- Upper right half of a three-screen carrier that wraps round a driver. A matching lower half meets it at the carrier's mid-height. "Right" is as seen when facing the driver.
- Datums: mid-height, and the upright fold line between the middle and outer faces.
- The middle face runs 299 mm from the fold to the centre panel; the outer face turns 29° further toward the driver.
- The centre panel's tab has M5 nuts 20 to 36 mm from that joint, at heights of 18, 53, 110, 166 and 192 mm.
- On the outer face, a support arm and the screen's plate are screwed through with M6 at 160 and 185 mm from the fold, 50 and 80 mm up, and the screen's plate alone at 400 mm, 27 mm up.
- On the middle face, a link to the lower half takes an M6 at 119 mm from the fold, 27 mm up.
- The screen, 412 mm high, hangs on the arm.
- Shaken at 0.4 g. 40 a year.

The arm carries the screen, so this piece mainly has to stay flat and not rattle. I make it from 3 mm 5052-H32, laser cut and folded, and cut a lattice into both faces to lighten it.

It is 215 mm high, enough to back the upper half of the screen. A flange 90 mm deep along the top stiffens each face. At the fold the two flanges would run into each other by 90 · tan 14.5° = 23 mm each, so their ends are cut back by 28 mm. M5 holes beside the gap let a strap join them again.

The lower edge stops 2.5 mm above mid-height, which leaves an even seam. Only at the two link screws does it come down to 0.3 mm, over 84 mm. The outer end, 512 mm from the fold, turns in by another 30° as a short ear.

The part in FreeCAD (millimetres):

```python
"""Upper wing right. The solid lies with its outer face flat: x runs along that face from the fold, y runs up from mid-height, and z = 0 is the face's inner side."""

import math
import FreeCAD as App
import Part
from FreeCAD import Vector

RIGHT = -30  # azimuth in degrees; the outer face looks out along it
BEND_RADIUS = 4  # inside
CLEAR = {5: 5.5, 6: 6.6}  # clearance holes, by thread
SCREEN_Y, SCREEN_HALF, SCREEN_T, SCREEN_SEAM, SCREEN_FLANGE = -502, 215, 3, 2.5, 90
SCREEN_X, MID_ANGLE, OUTER_Q, OUTER_L, EAR_ANGLE = 268, 31, 628, 512, 30
SCREEN_ROW_V = (20, 50, 80, 110, 140)
ARM_BOLT_S = (160, 185)
TAB_BOLTS = [(36, 18), (20, 53), (20, 110), (20, 166), (36, 192)]
MID_LINK_S = 180
OUTER_LINK_S = 400
LINK_V = 27
SHELF_BOLT_S = (130, 270, 410)
SHELF_BOLT_IN = 50
MITRE_SCREW_S = 40
MITRE_SCREW_IN = (30, 62)
MID_LATTICE = [[(55, 172), (102, 189), (55, 189)], [(36, 131), (120, 145), (105, 170), (36, 148)], [(34, 84), (106, 79), (122, 125), (34, 112)], [(38, 68), (88, 65), (66, 24)],
               [(88, 26), (128, 26), (148, 62), (104, 64)], [(122, 79), (161, 77), (198, 137), (142, 127)], [(162, 150), (208, 158), (228, 189), (180, 189)],
               [(186, 76), (243, 70), (234, 145), (222, 142)], [(250, 162), (282, 167), (282, 189), (246, 189)], [(253, 146), (282, 151), (282, 68), (260, 69)],
               [(203, 56), (246, 52), (248, 26), (218, 26)], [(263, 50), (282, 49), (282, 26), (264, 26)]]
OUTER_LATTICE = [[(48, 189), (116, 189), (116, 152), (58, 166)], [(18, 148), (42, 142), (56, 78), (18, 72)], [(62, 140), (116, 126), (116, 88), (76, 84)],
                 [(18, 52), (62, 60), (74, 26), (18, 26)], [(86, 64), (116, 70), (116, 26), (96, 26)], [(220, 189), (258, 135), (220, 130)], [(241, 189), (295, 189), (280, 140)],
                 [(312, 189), (340, 189), (350, 166), (300, 146)], [(358, 189), (448, 189), (370, 166)], [(293, 125), (362, 148), (380, 108)], [(382, 150), (440, 168), (408, 104)],
                 [(425, 100), (478, 182), (478, 88)], [(218, 110), (268, 110), (235, 26), (218, 26)], [(283, 106), (328, 26), (252, 26)], [(310, 100), (392, 84), (355, 26)],
                 [(425, 80), (476, 70), (476, 26), (450, 26)]]
UP = Vector(0, 0, 1)


def sin(degrees):
    return math.sin(math.radians(degrees))


def cos(degrees):
    return math.cos(math.radians(degrees))


def tan(degrees):
    return math.tan(math.radians(degrees))


MID_L = (OUTER_Q - SCREEN_X * cos(RIGHT) - SCREEN_Y * sin(RIGHT)) / cos(MID_ANGLE - RIGHT)
FOLD_ANGLE = RIGHT + 90 - MID_ANGLE


def setback(angle):
    """The distance from the corner of the outer faces to where the bend begins."""
    return (BEND_RADIUS + SCREEN_T) * tan(angle / 2)


FOLD_BACK, EAR_BACK, FLANGE_BACK = setback(FOLD_ANGLE), setback(EAR_ANGLE), setback(90)
WALL_TOP = SCREEN_HALF - FLANGE_BACK


def polygon(points, radius):
    """A closed outline, its corners rounded."""
    points = [Vector(x, y, 0) for x, y in points]
    arcs = []
    for i, corner in enumerate(points):
        back = (points[i - 1] - corner).normalize()
        onward = (points[(i + 1) % len(points)] - corner).normalize()
        half_angle = back.getAngle(onward) / 2
        reach = radius / math.tan(half_angle)
        middle = (back + onward).normalize() * (radius / math.sin(half_angle) - radius)
        arcs.append((corner + back * reach, corner + middle, corner + onward * reach))
    edges = []
    for i, arc in enumerate(arcs):
        edges.append(Part.Arc(*arc).toShape())
        edges.append(Part.LineSegment(arc[2], arcs[(i + 1) % len(arcs)][0]).toShape())
    return Part.Wire(edges)


def slot(a, b, width):
    a, b = Vector(*a, 0), Vector(*b, 0)
    along = (b - a).normalize() * (width / 2)
    side = UP.cross(along)
    return Part.Wire([
        Part.LineSegment(a + side, b + side).toShape(),
        Part.Arc(b + side, b + along, b - side).toShape(),
        Part.LineSegment(b - side, a - side).toShape(),
        Part.Arc(a - side, a - along, a + side).toShape(),
    ])


def wall(outline, windows=(), holes=(), slots=(), window_radius=3):
    """A flat wall with its cut-outs. The metal lies on the +z side. holes: (diameter, points); slots: (width, pairs of points)."""
    corners = [Vector(x, y, 0) for x, y in outline]
    plate = Part.Face(Part.makePolygon(corners + corners[:1])).extrude(UP * SCREEN_T)
    wires = [polygon(window, window_radius) for window in windows]
    wires += [slot(a, b, width) for width, pairs in slots for a, b in pairs]
    cutters = [Part.Face(wire).extrude(UP * (3 * SCREEN_T)).translated(UP * -SCREEN_T) for wire in wires]
    for diameter, points in holes:
        cutters += [Part.makeCylinder(diameter / 2, 3 * SCREEN_T, Vector(x, y, -SCREEN_T)) for x, y in points]
    return plate.cut(cutters)


def bend(a, b, angle):
    """The bend that begins at the line from a to b on a wall, turning about that direction."""
    a, b = Vector(*a, 0), Vector(*b, 0)
    section = Part.Face(Part.makePolygon([a, b, b + UP * SCREEN_T, a + UP * SCREEN_T, a]))
    return section.revolve(a - UP * BEND_RADIUS, b - a, angle)


def placed(shape, placement):
    return shape.transformed(placement.toMatrix())


def rows(columns, heights):
    return [(x, v) for x in columns for v in heights]


def edge(start, length, link):
    """The halves part along a seam, but for the link that joins them."""
    return [(start, SCREEN_SEAM), (link - 42, SCREEN_SEAM), (link - 42, 0.3), (link + 42, 0.3), (link + 42, SCREEN_SEAM), (length, SCREEN_SEAM), (length, WALL_TOP), (start, WALL_TOP)]


def screen_flange(s0, s1, mitres, vents, bolts):
    """The flange along the top of a facet, with its bend; its y runs inward."""
    outline = [(s0, FLANGE_BACK), (s1, FLANGE_BACK), (s1, 12), (s1 - mitres[1], SCREEN_FLANGE), (s0 + mitres[0], SCREEN_FLANGE), (s0, 12)]
    windows = [[(s - 42, 24), (s + 42, 24), (s, 74)] for s in vents]
    flat = wall(outline, windows, [(CLEAR[5], bolts)])
    top = App.Placement(Vector(0, SCREEN_HALF - SCREEN_T, SCREEN_T), App.Rotation(Vector(1, 0, 0), -90))
    return [placed(flat, top), bend((s1, WALL_TOP), (s0, WALL_TOP), 90)]


# Outer facet
outer = wall(edge(FOLD_BACK, OUTER_L - EAR_BACK, OUTER_LINK_S), OUTER_LATTICE,
             [(CLEAR[6], rows(ARM_BOLT_S, SCREEN_ROW_V) + [(OUTER_LINK_S, LINK_V)])],
             [(2 * SCREEN_SEAM, [[(OUTER_LINK_S + 44, 0), (OUTER_LINK_S + 10, 62)]])])
outer_screws = [(MITRE_SCREW_S, inside) for inside in MITRE_SCREW_IN]
outer_flange = screen_flange(6, OUTER_L - 8, (22, 30), (200, 340), [(s, SHELF_BOLT_IN) for s in SHELF_BOLT_S] + outer_screws)
fold = bend((FOLD_BACK, SCREEN_HALF), (FOLD_BACK, SCREEN_SEAM), FOLD_ANGLE)

# Middle facet
mid = wall(edge(0, MID_L - FOLD_BACK, MID_LINK_S), MID_LATTICE,
           [(CLEAR[5], TAB_BOLTS), (CLEAR[6], [(MID_LINK_S, LINK_V)])],
           [(2 * SCREEN_SEAM, [[(MID_LINK_S - 44, 0), (MID_LINK_S - 8, 62)]])])
mid_screws = [(MID_L - MITRE_SCREW_S, inside) for inside in MITRE_SCREW_IN]
mid_flange = screen_flange(4, MID_L - 6, (24, 22), (95, 200), mid_screws)
mid_turn = App.Rotation(Vector(0, 1, 0), -FOLD_ANGLE)
mid_place = App.Placement(Vector(0, 0, SCREEN_T) - mid_turn.multVec(Vector(MID_L, 0, SCREEN_T)), mid_turn)

# Ear
ear_top = SCREEN_HALF - 12
ear = wall([(EAR_BACK, SCREEN_SEAM), (72, SCREEN_SEAM), (18, ear_top), (EAR_BACK, ear_top)], [[(20, 26), (46, 26), (20, 70)]])
ear_turn = App.Rotation(Vector(0, 1, 0), EAR_ANGLE)
ear_place = App.Placement(Vector(OUTER_L, 0, SCREEN_T) - ear_turn.multVec(Vector(0, 0, SCREEN_T)), ear_turn)
ear_bend = bend((OUTER_L - EAR_BACK, SCREEN_SEAM), (OUTER_L - EAR_BACK, ear_top), EAR_ANGLE)

pieces = [fold, ear_bend, placed(ear, ear_place)] + outer_flange + [placed(piece, mid_place) for piece in [mid] + mid_flange]
result = outer.multiFuse(pieces).removeSplitter()
Part.show(result)
```
